The inner half of a hollow link holds a toy dog's left forearm rigidly to its upper leg. A motor lead runs through it. From the shoulder axis, x to the tail, z up, y inward from the parting plane (mm):

- Upper leg: two 7.4 bosses along y at (±7, −16.5). Its cuff at z −22.5 is 33 wide and 10.8 deep.
- Forearm: 3.4 pegs, tips at y 6, at (−15.4, −38.9) and (−6.9, −42.1). Its mouth at z −38.2 spans x −22.3 to 11.5, 12 deep. A ledge lies just below the line (−25.7, −38.9) to (2.5, −50.1).
- Outer half: 4.8 screw post at (−4, −33), standing 1 past the parting, for a 2.2 screw.
- Trim pad: 2.4 pegs at (6.5, −31.5) and (6, −37.5).

A forced leg puts 5.6 N on the wheel, 116 below the shoulder; both halves share it. 100,000 a year.

The link must not turn at either end, so each end is held at two points. At the top, 7.6 mm holes fit over the upper leg's bosses. The moment there is 5.6 × 0.1 = 0.56 N m; over 14 mm that is 40 N, or 20 N for this half. At the bottom, 3.5 mm holes take the forearm's pegs, 9 mm apart.

I mould the half in ABS with a 1.5 mm wall, drawn along y. Its skin leans 1.5° for release and fills cuff and mouth with 0.15 mm of play. Both ends are open: the top at z −11, the bottom along the forearm's ledge. The lead passes between the upper leg's bosses, then bends forward round the boss for the halves' screw.

A boss receives the outer half's post in a 5 mm socket, 1 mm deep, and the screw's head sinks into a counterbore. Two 2.5 mm holes locate the pad.

CAD program (CadQuery, mm):

```python
"""Left elbow link inner."""

import math
import cadquery as cq

THIN = 1.5
SINK, LEAN = 1.5, 0.026  # a half skin runs this far past its parting, and leans in by 1.5 degrees
DRAFT = 0.8  # degrees, on posts, ribs and bores
SMALL = 2.2  # tapping screws
POST = 4.8  # also the counterbore for the head
SPIGOT, SEAT = 1.0, 2.9  # a post enters its well this far; the head bears this far from the parting
SHOULDER = (18.5, 87)  # x, z in the paw's frame, which is the lower leg's own: from its ankle, with the sole level
ELBOW = 14  # upper leg against the paw's upright
LINK_BOSSES, LINK_TOP = ((-7, -16.5), (7, -16.5)), -11
SLEEVE = ((-25, -16.3, 16.3, 10.7, 2.5, 0), (-18, -16.3, 16.3, 10.5, 2.5, 0), (-9, -16, 16, 10, 2.5, 0))
LINK = ((-53, -19, -5, 8, 2.3, 0), (-46, -23, 5, 11.5, 2.4, 0), (-38, -23, 12, 12, 2.5, 0), (-31, -18, 15, 11.3, 2.5, 0), *SLEEVE)
LINK_END = ((3, 43), (33, 39))  # in the paw's frame
LINK_PEGS = ((13, 45.5), (22, 44.5))
LINK_SCREW = (-4, -33)
PAD_PEG = 2.4
PAD_PEGS = ((6.5, -31.5), (6, -37.5))


def turned(point, degrees):
    c, s = math.cos(math.radians(degrees)), math.sin(math.radians(degrees))
    return point[0] * c - point[1] * s, point[0] * s + point[1] * c


def bearing(start, end):
    return math.degrees(math.atan2(end[1] - start[1], end[0] - start[0]))


def to_arm(point):
    """A place in the paw's frame, seen from the upper leg's."""
    return turned((point[0] - SHOULDER[0], point[1] - SHOULDER[1]), -ELBOW)


def faired(rows, t):
    """The row at t on a smooth batten laid along the rows."""
    k = min(max(int(t), 0), len(rows) - 2)
    u = t - k
    before = rows[k - 1] if k else [2 * a - b for a, b in zip(rows[0], rows[1])]
    after = rows[k + 2] if k + 2 < len(rows) else [2 * a - b for a, b in zip(rows[-1], rows[-2])]
    weights = (1 - u) ** 3, 3 * u**3 - 6 * u * u + 4, -3 * u**3 + 3 * u * u + 3 * u + 1, u**3
    return [sum(w * v for w, v in zip(weights, column)) / 6 for column in zip(before, rows[k], rows[k + 1], after)]


def spot(rows, t, turn):
    along, low, high, height, full, egg = faired(rows, t)
    radius = (abs(math.cos(turn)) ** full + abs(math.sin(turn)) ** full) ** (-1 / full)
    u, up = radius * math.cos(turn), radius * math.sin(turn) * (height + SINK)
    half = (high - low) / 2 - LEAN * up
    return cq.Vector(along, (low + high) / 2 + half * (u + egg * (1 - u * u)), up - SINK)


def limb(rows, inset=0):
    """The half of a solid lofted along the rows, on one side of its parting; inset moves its face inward."""
    sections, count, last = [], 16, 3 * (len(rows) - 1)
    for k in range(last + 1):
        points = []
        for j in range(count + 1):
            turn = j / count * math.pi
            p, ahead, beside = (spot(rows, k / 3 + dt, turn + du) for dt, du in ((0, 0), (1e-4, 0), (0, 1e-4)))
            p = p + (ahead - p).cross(beside - p).normalized() * inset
            points.append([p.x, p.y, -SINK - inset / 20 if j in (0, count) else p.z])
        if k in (0, last):
            points = [[points[count // 2][0] + (inset / 20 if k else -inset / 20), *p[1:]] for p in points]
        points = [cq.Vector(b, c, a) for a, b, c in points]
        line = cq.Edge.makeSpline(points, parameters=list(range(count + 1)))
        sections.append(cq.Wire.assembleEdges([line, cq.Edge.makeLine(points[-1], points[0])]))
    return cq.Workplane(obj=cq.Solid.makeLoft(sections))


def across(point, start, end, diameter, draft=0):
    """A round boss or hole along y; with draft in degrees it grows along its way."""
    origin, way, length = cq.Vector(point[0], start, point[1]), cq.Vector(0, 1, 0), end - start
    if not draft:
        return cq.Workplane(obj=cq.Solid.makeCylinder(diameter / 2, length, origin, way))
    wide = diameter / 2 + length * math.tan(math.radians(draft))
    return cq.Workplane(obj=cq.Solid.makeCone(diameter / 2, wide, length, origin, way))


def beyond(start, way):
    """All that lies past a plane."""
    return cq.Workplane(cq.Plane(origin=start, normal=way)).rect(500, 500).extrude(300)


def link_end():
    """What lies below the link's open end."""
    a, b = (to_arm(p) for p in LINK_END)
    x, z = turned((1, 0), bearing(a, b) - 90)
    return beyond((a[0], 0, a[1]), (x, LEAN, z))


boss = across(LINK_SCREW, 0, 15, POST + 2.6, DRAFT).intersect(limb(LINK, 0.6))

link = (
    limb(LINK)
    .cut(limb(LINK, THIN))
    .intersect(beyond((0, 0, 0), (0, 1, 0)))
    .intersect(beyond((0, 0, LINK_TOP), (0, -LEAN, -1)))
    .cut(link_end())
    .union(boss)
)

for p in LINK_BOSSES:
    link = link.cut(across(p, 0.5, 15, POST + 2.8, DRAFT))
for p in LINK_PEGS:
    link = link.cut(across(to_arm(p), 2, 20, 3.5, DRAFT))

link = (
    link.cut(across(LINK_SCREW, 0, SPIGOT, POST + 0.2))
    .cut(across(LINK_SCREW, 0, SEAT + 1, SMALL + 0.2))
    .cut(across(LINK_SCREW, SEAT, SEAT + 45, POST, DRAFT))
)

for p in PAD_PEGS:
    link = link.cut(across(p, 5, 15, PAD_PEG + 0.1))

result = link
```
